- Sits between the two taper roller bearings of a robot arm's pivot and sets their preload.
- Datum: the middle of the pivot's boss.
- Shaft: 40 mm, with a 4 mm grease outlet 20 mm from the middle.
- Bearings: 32008, 40 mm bore, inner rings starting 25 mm either side of the middle. Clamping the shaft pushes them towards each other. What lies between them may be 46 mm across at most where it meets them, to clear the roller cages.
- Boss: 60 mm bore between the bearings.
- Preload wanted: 0.02 to 0.05 mm.
- Clamping force: about 50 kN.
- Grease from the shaft must reach both bearings.
- The part is loose until the shaft goes in, and must not drop out of line.
- 72 a year.

Length is what matters, since a shorter spacer means more preload. I turn it from C45, nominally 50 mm long, and stock it in lengths 0.02 mm apart. The fitter picks the one that gives 0.02 to 0.05 of preload, so boss and bearings need no such accuracy.

The sleeve is 46 mm outside and 41 inside. At 48 mm it would be 2 mm wider than the bearings allow, and their cages could rub on it. Its 342 mm² carry 50 kN at about 146 MPa, and the end faces, between their 0.5 mm chamfers, have 205 mm² at about 244 MPa. Normalised C45 yields at about 305 MPa, so it holds.

Clamping then shortens the spacer by about 0.03 mm, which would add to the preload. So the fitter first clamps the pivot with a spacer that leaves some play, measures the play, and picks one that is shorter by that play and 0.02 to 0.05 mm more.

The bore leaves 0.5 mm round the shaft, and grease spreads through that gap. Two 4 mm holes, 15 mm either side of the middle, let it out towards each bearing.

In the middle I leave a collar, 10 mm wide and 59.4 across. It hangs in the 60 mm bore with 0.3 mm all round, so the spacer stays in line while the shaft is pushed through.

CAD program (FreeCAD, mm):

```python
"""Bearing spacer. Stocked in lengths 0.02 apart, and picked for 0.02 to 0.05 of preload. Its collar keeps it in line with the shaft."""

import FreeCAD as App
import Part
from FreeCAD import Vector

BOSS_WEB = 50
BOSS_BORE = 60
SHAFT_D = 40
CAGE_CLEAR_D = 46  # the widest sleeve that clears the bearings' roller cages
GREASE_WAY = 4
SPACER_COLLAR, SPACER_PLAY = 10, 0.6
LEAD_IN = 0.5


def turned(*points, edge=LEAD_IN):
    """Half the section (r, z) of a round piece, listed anticlockwise, with its outer corners chamfered."""
    points = [Vector(x, 0, z) for x, z in points]
    corners = []
    for before, at, after in zip(points[-1:] + points[:-1], points, points[1:] + points[:1]):
        a, b = (at - before).normalize(), (after - at).normalize()
        corners += [at - a * edge, at + b * edge] if a.cross(b).y < -0.99 else [at]
    return Part.Face(Part.makePolygon(corners + corners[:1]))


bore, r, collar, end, half = SHAFT_D / 2 + 0.5, CAGE_CLEAR_D / 2, (BOSS_BORE - SPACER_PLAY) / 2, BOSS_WEB / 2, SPACER_COLLAR / 2
section = turned((bore, -end), (r, -end), (r, -half), (collar, -half), (collar, half), (r, half), (r, end), (bore, end))
spacer = section.revolve(Vector(0, 0, 0), Vector(0, 0, 1), 360)
for side in (-1, 1):
    spacer = spacer.cut(Part.makeCylinder(GREASE_WAY / 2, collar, Vector(0, 0, side * (end + half) / 2), Vector(0, 1, 0)))

result = spacer
Part.show(result)
```
